In the toggle of a bench crimper for wire ferrules, two parallel levers share the load equally, and this is the near one, with its inner face 3.05 mm from the mid-plane and a cheek 7.65 mm from it. It turns with the 8.97 mm journal of a drive pin, 3 mm long under the pin's head; from that axis a 9.00 mm knee roller lies 15.8 mm along the lever, and a 6.00 mm tail roller 27.3 mm along and 23 mm below that line, both held fast. Its share is 2.9 kN at the drive pin, 3.4 kN at the knee and 1.73 kN at the tail, over a swing of 42° made 25 times a minute; at rest the knee points 25° below level to the rear, a fixed plate in the same layer ends 11.2 mm ahead of the journal, and the yearly need is 1,000.

Three holes in one plane call for a flat plate. I cut it by laser from 42CrMo4, harden it to 45 HRC and grind it. The laser cannot hold the fits of the holes, so it leaves them 0.3 mm small, and they are ground to size after hardening. It is nickel plated with the holes plugged, because plating would upset their fits.

The plate is 3 mm thick, the length of the journal. The knee and tail holes are 8.98 and 5.98 mm, so the rollers press in with 0.02 mm of interference and the links turn on them instead of wearing the lever. The journal's hole is 9.00 mm, which leaves 0.03 mm of play.

The lever is widest round the knee, with an 11.5 mm radius, and tapers to 6 mm radius at the tail, as the bending does. At most the tail's 1.73 kN acts on the full 25.7 mm to the knee. Across the drilled section, with a modulus of 249 mm³, that gives 1,730 × 25.7 / 249 = 179 MPa.

The nose is cut short and rounded, and clears the fixed plate by 2 mm at rest.

The part in build123d (millimetres):

```python
"""Near lever. The origin lies on its inner face, 0.3 mm from the journal's axis toward the knee; z points to the cheek."""

from math import acos, atan2, degrees
from build123d import *

PRESS_FIT = 0.02
SIDE_T = 3
LINK_PIN_D = 6
KNEE_PIN_D = 9
LEVER_KNEE, LEVER_TAIL = 15.5, Vector(27, -23)  # from the origin, x toward the knee
LEVER_R, LEVER_CROOK_R = 11.5, 6
LEVER_NOSE = [(-2.7, LEVER_R, 5), (-9, -4.5, 1.5), (2, -9, 6)]
EYE_R = 6
THROW = 0.3
NEAR_JOURNAL_D = 9
JOURNAL = Vector(-THROW, 0)


def heading(way):
    return degrees(atan2(way.Y, way.X))


def outline(corners, origin=Vector()):
    """A polygon through corners (x, y, radius), anticlockwise, seen from origin."""
    points = [Vector(x, y) - origin for x, y, _ in corners]
    with BuildSketch(mode=Mode.PRIVATE) as shape:
        Polygon(*points, align=None)
        for point, (_, _, radius) in zip(points, corners):
            if radius:
                fillet(shape.vertices().sort_by_distance(point)[0], radius)
    return shape.sketch


def strap(a, radius_a, b, radius_b):
    """Two eyes and the tangents between them."""
    way, spread = heading(b - a), degrees(acos((radius_a - radius_b) / (b - a).length))
    with BuildSketch(mode=Mode.PRIVATE) as shape:
        with BuildLine():
            first = CenterArc(a, radius_a, way + spread, 360 - 2 * spread)
            second = CenterArc(b, radius_b, way - spread, 2 * spread)
            Line(first @ 1, second @ 0)
            Line(second @ 1, first @ 0)
        make_face()
    return shape.sketch


journal = NEAR_JOURNAL_D

knee, belly = Vector(LEVER_KNEE, 0), LEVER_NOSE[-1][1]
with BuildPart(mode=Mode.PRIVATE) as part:
    with BuildSketch() as shape:
        add(outline(LEVER_NOSE + [(LEVER_KNEE, belly, 0), (LEVER_KNEE, LEVER_R, 0)]))
        add(strap(knee, LEVER_R, LEVER_TAIL, EYE_R))
        fillet(shape.vertices().sort_by_distance((LEVER_KNEE / 2, belly))[0], LEVER_CROOK_R)
    extrude(amount=SIDE_T)
    for d, place in ((journal, JOURNAL), (KNEE_PIN_D - PRESS_FIT, knee), (LINK_PIN_D - PRESS_FIT, LEVER_TAIL)):
        with Locations(place):
            Hole(d / 2)

result = part.part
```
